This is the moving half of a folding rotor arm's hinge. The origin is on the arm tube's axis, level with the hinge pin; x runs outward and y toward the folding side.

- **Pin:** 16 mm, upright, at y = 14. It runs in two flanged bushes, 18 mm outside and 17 mm long, with 1 mm flanges.
- **Fork:** cheeks 64 mm apart, centred on the axis.
- **Lock ring:** 70 mm bore, from x = 46 to 75. It grips this part when the arm is open.
- **Arm tube:** 55 mm outside, starting at x = 60.
- **Leads:** four of 9 mm and two of 3.5 mm pass on the side away from the fold and on into the tube. They may not bend tighter than 20 mm radius inside.

The arm folds through 134 degrees. Full thrust bends the joint with 840 N m in the upright plane. Our shop cannot heat-treat castings. Expect pesticide mist and 1,600 pieces a year.

The bending load calls for a tempered alloy, which rules out our castings. The tongue is drop-forged in 6061-T6 with 3 degrees of draft, then machined where it mates and bored for the leads.

The eye has 12 mm of metal round the bushes. It is 60.8 mm high, or 62.8 over the flanges, and so turns freely between the cheeks.

The collar is milled to 70 mm for the lock ring. Behind it a sleeve, 62 mm outside and bored 55.2, takes 78 mm of tube in a bond, with one M5 screw as a peg. Even without the tube's help the sleeve sees 840 N m / 8,700 mm³ = 97 MPa, against a yield of 240.

A passage beside the eye opens into a 44 mm bore for the leads. A drum of 22.5 mm radius round the eye sets their bend as the arm folds. The mouth of that bore is the weak place: about 160 MPa by estimate, to be checked with strain gauges.

The model, in build123d:

```python
"""Hinge tongue."""

from functools import cache
from math import cos, radians, sin, tan
from build123d import *

CUT, COMMON = Mode.SUBTRACT, Mode.INTERSECT
X, Y, Z = Vector(1, 0, 0), Vector(0, 1, 0), Vector(0, 0, 1)
BOTH = (1, -1)
PITCH = {3: 0.5, 4: 0.7, 5: 0.8, 6: 1, 8: 1.25, 10: 1.5}
CORE_DRILL = {3: 2.5, 4: 3.3, 5: 4.2, 6: 5, 8: 6.8, 10: 8.5}


def polar(radius, angle):
    return radius * cos(radians(angle)), radius * sin(radians(angle))


def drilled(at, along, d, depth, **more):
    return {"at": Vector(at), "along": Vector(along).normalized(), "d": d, "depth": depth, **more}


def tapped(at, along, size, length):
    """A thread of that length, drilled three pitches deeper."""
    return drilled(at, along, CORE_DRILL[size], length + 3 * PITCH[size], tap=size, tap_depth=length)


def reamed(at, along, d, length):
    return drilled(at, along, round(d - 0.3, 1), length + 2, ream=d)


LEAD_IN = 0.8
TUBE_SEAT = 55.2
PEG_SEAT, PEG_BOSS = 33, 11               # a screw through this boss pegs the bonded tube
PIN_Y = 14
PIN_D = 16
DRUM_R = 22.5
RING_X0 = 46
COLLAR_D = 70
BARREL_R, TONGUE_H, TONGUE_FACE, TONGUE_SEAT, TONGUE_END, TONGUE_PEG, SLEEVE_D = 21, 30.4, 45, 60, 138, 108, 62
TONGUE_WAY, WAY_H, TONGUE_BORE = 27, 21, 44      # the cables have the tongue's inside up to here
FORGE_DRAFT, FORGE_STOCK, TONGUE_SHOULDER = 3, 1, 43
TONGUE_PARTING = Plane((TONGUE_FACE, 0, 0), z_dir=(*polar(1, FORGE_DRAFT), 0))      # the collar's forged face
TONGUE_HOLES = [reamed((0, PIN_Y, TONGUE_H), -Z, PIN_D + 2, 2 * TONGUE_H + 4), tapped((TONGUE_PEG, PEG_SEAT, 0), -Y, 5, 7.5)]


def block(x0, x1, y0, y1, z0, z1, mode=Mode.ADD):
    add(Solid.make_box(abs(x1 - x0), abs(y1 - y0), abs(z1 - z0), Plane((min(x0, x1), min(y0, y1), min(z0, z1)))), mode=mode)


def round_bar(a, b, d, d_end=None):
    way = Vector(b) - Vector(a)
    plane = Plane(Vector(a), z_dir=way)
    return Solid.make_cylinder(d / 2, way.length, plane) if d_end is None else Solid.make_cone(d / 2, d_end / 2, way.length, plane)


def rod(a, b, d, d_end=None, mode=Mode.ADD):
    add(round_bar(a, b, d, d_end), mode=mode)


def outline(points, plane=Plane.XY):
    """A sketch through (u, v) or (u, v, corner radius)."""
    with BuildSketch(plane) as sketch:
        Polygon(*(p[:2] for p in points), align=None)
        for u, v, radius in (p for p in points if len(p) == 3):
            fillet(sketch.vertices().sort_by_distance((u, v, 0))[0], radius)
    face = sketch.sketch.face()
    return face if face.normal_at().dot(plane.z_dir) > 0 else -face


def revolved(profile, plane=Plane.XY):
    """(radius, height) points turned about the plane's normal."""
    return plane * Solid.revolve(outline(profile, Plane.XZ), 360, Axis.Z)


def turn(profile, plane=Plane.XY, mode=Mode.ADD):
    add(revolved(profile, plane), mode=mode)


def drill(holes):
    """Drilled, reamed and tapped holes; their depth is to the drill's point, a reamed one's to its shoulder."""
    tools = []
    for hole in holes:
        core, depth = hole["d"] / 2, hole["depth"] + 0.3 * hole["d"] * ("ream" in hole)
        wide, length = (hole["tap"] / 2, hole["tap_depth"]) if "tap" in hole else (hole.get("ream", hole["d"]) / 2, depth - 0.6 * core - 0.5)
        step = [(wide, length), (core, length)] if wide != core else []
        sink = hole.get("countersink", 0) / 2
        mouth = [(sink, -0.01), (wide, sink - wide)] if sink else [(wide, -0.01)]
        tools.append(revolved([(0, -0.01), *mouth, *step, (core, depth - 0.6 * core), (0, depth)], Plane(hole["at"], z_dir=hole["along"])))
    if tools:
        add(tools, mode=CUT)


def lead_in(mouth, inward, d, size=LEAD_IN):
    rod(mouth, Vector(mouth) + inward * (size + 0.5), d + 2 * size, d - 1, CUT)


def tongue_way():
    """The cables' way past the barrel, sunk by the die that draws toward -y."""
    lean, tangent = tan(radians(FORGE_DRAFT)), Vector(0, PIN_Y) + Vector(*polar(BARREL_R, -FORGE_DRAFT))
    with BuildPart() as way:
        with BuildSketch():
            Polygon((-30, -30), (TONGUE_FACE + 30 * lean, -30), (TONGUE_FACE - TONGUE_WAY * lean, TONGUE_WAY), (tangent.X + (TONGUE_WAY - tangent.Y) * lean, TONGUE_WAY), tangent, (-30, PIN_Y), align=None)
            with Locations((0, PIN_Y)):
                Circle(BARREL_R, mode=CUT)
        extrude(amount=30, both=True)
        extrude(outline([(TONGUE_WAY, -WAY_H), (TONGUE_WAY, WAY_H), (TONGUE_WAY - 60, WAY_H + 60 * lean), (TONGUE_WAY - 60, -WAY_H - 60 * lean)], Plane.YZ), 60, both=True, mode=COMMON)
        floor, wall = way.faces().sort_by(Axis.Y)[-1], way.faces().sort_by(Axis.X)[-1]
        fillet([edge for edge in set(floor.edges() + wall.edges()) if edge.center().Y > -20 and edge.center().X > BARREL_R + 5], 3)
    return way.part


@cache
def tongue_forging():
    """Forged solid, drawn along y. The dies part on the sleeve's axis, and from the shoulder on, on the eye's."""
    lean, ridge, collar, sleeve = tan(radians(FORGE_DRAFT)), TONGUE_H + 3, COLLAR_D / 2 + FORGE_STOCK, SLEEVE_D / 2
    back, flank = PIN_Y + BARREL_R, ridge - 40 * lean
    with BuildPart() as drum:      # the cables wrap round it when the arm folds
        turn([(0, -WAY_H), (BARREL_R - 0.5, -WAY_H), (DRUM_R, 2 - WAY_H), (DRUM_R, WAY_H - 2), (BARREL_R - 0.5, WAY_H), (0, WAY_H)], Plane((0, PIN_Y, 0)))
        extrude(outline([(-30, -30), (BARREL_R - 2, -30), (BARREL_R - 2, back), (-30, back)]), 30, both=True, mode=COMMON)
    with BuildPart() as shank:
        turn([(0, 40), (collar - 3, 40), (collar - 3, TONGUE_SHOULDER - 1), (collar, TONGUE_SHOULDER + 2), (collar, 77), (sleeve, 92), (sleeve, TONGUE_END + FORGE_STOCK), (0, TONGUE_END + FORGE_STOCK + 2.5)], Plane.YZ)
        split(bisect_by=TONGUE_PARTING)
        rod((TONGUE_PEG, 29, 0), (TONGUE_PEG, PEG_SEAT, 0), PEG_BOSS + 1, PEG_BOSS)
    with BuildPart() as tongue:
        with BuildSketch():
            with Locations((0, PIN_Y)):
                Circle(BARREL_R)
            Polygon(Vector(0, PIN_Y) + Vector(*polar(BARREL_R, -104)), (TONGUE_FACE + 16 * lean, -16), (TONGUE_FACE - back * lean, back), (0, back), align=None)
        extrude(amount=ridge, both=True)
        extrude(outline([(PIN_Y - 40, -flank), (PIN_Y, -ridge), (PIN_Y + 40, -flank), (PIN_Y + 40, flank), (PIN_Y, ridge), (PIN_Y - 40, flank)], Plane.YZ), 60, both=True, mode=COMMON)
        add(tongue_way(), mode=CUT)
        add([drum.part, shank.part])
    return tongue.part


# Full thrust, 840 N m, puts 48 MPa across the eye and 160 at the mouth of its bore, against a yield of 240; the hover, half of that
with BuildPart() as tongue:
    add(tongue_forging())
    for s in BOTH:
        block(-30, RING_X0, -40, 40, s * TONGUE_H, s * 40, CUT)
    turn([(COLLAR_D / 2, TONGUE_SHOULDER), (55, TONGUE_SHOULDER), (55, 150), (0, 150), (0, TONGUE_END), (COLLAR_D / 2, TONGUE_END)], Plane.YZ, CUT)
    rod((TONGUE_SHOULDER, 0, 0), (TONGUE_END, 0, 0), TONGUE_BORE, mode=CUT)
    rod((TONGUE_SEAT, 0, 0), (TONGUE_END, 0, 0), TUBE_SEAT, mode=CUT)
    lead_in((TONGUE_END, 0, 0), -X, TUBE_SEAT)
    drill(TONGUE_HOLES)

result = tongue.part
```
